- Hangs a water instrument from the cap of an open pipe through a buoy, 202 mm in bore.
- Datum: pipe axis, at the underside of the cap; z is up.
- Cap: two M6 screws come down at y = ±20 mm. A 25 mm cable gland at x = −75 and a 5 mm vent at x = −42 must stay open.
- Instrument: 75 mm across, on the axis, with an 84 mm end cap. It weighs up to 3 kg.
- Two plastic clamps hold it, centred at z = −495 and −715 mm. Each has a flat back, 20 mm high, at y = 50, with M6 screws at x = ±60. The clamps brace themselves against the pipe, so side loads do not reach this part.
- Always wet with sea water or spray.
- 50 a year.

Only weight hangs here, since the clamps take the side loads, so a bent strip is enough. It lives in sea water and needs no paint if it is 316 stainless, passivated. Even so, 316 can pit in the crevices behind the clamps and round the screws, where sea water stands. Take the clamps off and look there whenever the instrument is lifted out for service, and renew the carrier if a pit is deeper than 1 mm. I laser-cut it from 4 mm sheet and bend it once.

The top leg lies under the cap and reaches 40 mm past the axis, so its two screws straddle the line of the weight. The long leg runs down at y = 50, flush with the clamps' backs and 8 mm clear of the instrument's end cap.

The strip is 50 mm wide, so it ends at x = ±25 and leaves both vent and gland open. Only at the clamps does it widen, into two cross-arms of 140 × 30 mm. They carry the 6.6 mm holes at ±60 mm, and their corners stay inside the pipe's bore.

CAD program (build123d, mm):

```python
"""Sensor carrier. Here z = 0 lies 505 mm below the underside of the cap, on the pipe's axis."""

from build123d import *

WELL_BOSS_Z = 405
CAP_HEIGHT = 110
CAP_TOP_T = 10
CARRIER_SCREW_Y = 20
CARRIER_T, CARRIER_WIDTH, CARRIER_ARM, CARRIER_TOE = 4, 50, 140, 40
CLAMP_DEPTH = 50
CLAMP_HEIGHT = 20
CLAMP_SCREW_X = 60
CLAMP_ZS = (-210, 10)
CLEAR = {3: 3.4, 4: 4.5, 5: 5.5, 6: 6.6, 8: 9, 10: 11}  # ISO 273 medium
CAP_TOP_Z = WELL_BOSS_Z + CAP_HEIGHT - CAP_TOP_T
DOWN = (Align.CENTER, Align.CENTER, Align.MAX)
CUT = Mode.SUBTRACT


def high(z):
    return Pos(0, 0, z)


def strip_section(path, thickness, plane, bend=None):
    """The edge of a strip that is bent along a centre line; its inner radii are bend, or else one thickness."""
    with BuildSketch(plane) as sketch:
        with BuildLine(mode=Mode.PRIVATE) as middle:
            FilletPolyline(*path, radius=(bend or thickness) + thickness / 2)
        trace(middle.line.edges(), line_width=thickness)
    return sketch.sketch


def holes(places, d, depth, above=1):
    """Flat-ended holes in the piece being built, from each place down its z."""
    with Locations(*[place * high(above) for place in places]):
        Cylinder(d / 2, depth + above, align=DOWN, mode=CUT)


back, top = CLAMP_DEPTH + CARRIER_T / 2, CAP_TOP_Z - CARRIER_T / 2
with BuildPart() as carrier:
    extrude(strip_section([(-CARRIER_TOE, top), (back, top), (back, CLAMP_ZS[0])], CARRIER_T, Plane.YZ), amount=CARRIER_WIDTH / 2, both=True)
    with BuildSketch(Plane.XZ.offset(-CLAMP_DEPTH)):
        with Locations(*[(0, z) for z in CLAMP_ZS]):
            RectangleRounded(CARRIER_ARM, CLAMP_HEIGHT + 10, 5)
            with GridLocations(2 * CLAMP_SCREW_X, 0, 2, 1):
                Circle(CLEAR[6] / 2, mode=CUT)
    extrude(amount=-CARRIER_T)
    holes([Pos(0, y, CAP_TOP_Z) for y in (-CARRIER_SCREW_Y, CARRIER_SCREW_Y)], CLEAR[6], 2 * CARRIER_T)

result = carrier.part
```
